Hold a removable drive carrier to the front rim of a trolley shelf, using one hand tool. Take the inner face of the rim's wall and the rim's top as datum. The wall is 1 mm sheet. Its top edge is folded inward into a hem that reaches 3 mm in from the datum and hangs 7 mm down.

Against the wall's outer face stands the carrier's 4 mm steel flange, which ends 3 mm below the rim's top; 36 mm of its width is free. The jaw must squeeze wall and flange together with about 2.5 kN, below the hem, so that the hem isn't crushed. It is put on from above and comes off whenever the trolley is washed. Goods stand on the shelf behind it, so it should stay low. Twenty a year.

This is a small C-clamp. An M6 screw through the front leg, tightened to 3 N m, gives roughly 3/(0.2 x 0.006) = 2,500 N. It sits 10 mm below the rim's top, directly opposite a nose that reaches under the hem to the wall. With both in line, the squeeze doesn't twist the sheet.

The opening between nose and front leg is 8.5 mm. That lets the jaw drop over the 4 mm hem and the 4 mm flange, and then be drawn forward under the hem.

The rear leg is only 5 mm thick, to leave room on the shelf. At its root it bends by 2,500 x 10 = 25 N m, about 180 MPa on 34 mm of width. Aluminium 7075-T6 has ample margin there; 6061 would have about half as much. The undercut behind the nose suits milling from a block at twenty a year. The top stands 6 mm above the rim.

The model, in build123d:

```python
"""Clamp jaw. Its nose bears on the rim's wall at y = 0, under the hem and in line with the screw; its back lies on the rim's top at z = 0."""

from build123d import *

SHEET = 1
SHEET_R = 1
HEM_W = 2 * (SHEET + SHEET_R)
PLATE_T = 4
SADDLE_RIGHT = 42
JAW_W, JAW_LIP, JAW_TOP, JAW_FRONT, JAW_LIP_H, JAW_FRONT_H = 34, 5, 6, 6, 12, 17
JAW_PLAY, JAW_CHAMFER, JAW_SCREW_X, JAW_SCREW_DOWN, JAW_NOSE_H = 0.5, 0.5, 22, 10, 4
JAW_NOSE = HEM_W - SHEET  # reaches under the hem to the rim's wall
JAW_GAP = HEM_W + PLATE_T + JAW_PLAY  # from the nose to the front leg: it passes over the hem and the carrier's flange
JAW_SCREW_OFF = JAW_SCREW_X - (SADDLE_RIGHT - JAW_W / 2)

front, throat, back, nose_top = -JAW_GAP - JAW_FRONT, JAW_NOSE + JAW_PLAY, JAW_NOSE + JAW_PLAY + JAW_LIP, JAW_NOSE_H - JAW_LIP_H
with BuildPart() as jaw:
    with BuildSketch(Plane.YZ):
        Polygon((throat, 0), (throat, nose_top), (0, nose_top), (0, -JAW_LIP_H), (back, -JAW_LIP_H), (back, JAW_TOP), (front, JAW_TOP), (front, -JAW_FRONT_H), (-JAW_GAP, -JAW_FRONT_H), (-JAW_GAP, 0), align=None)
    extrude(amount=JAW_W / 2, both=True)
    fillet(jaw.edges().filter_by(Axis.Z).filter_by(lambda e: not -JAW_GAP - 1 < e.center().Y < throat + 1), 1.5)
    chamfer(jaw.faces().sort_by(Axis.Z)[-1].edges(), JAW_CHAMFER)
    with Locations(Location((JAW_SCREW_OFF, front, -JAW_SCREW_DOWN), (90, 0, 0))):
        Hole(6 / 2, JAW_FRONT)

result = jaw.part
```
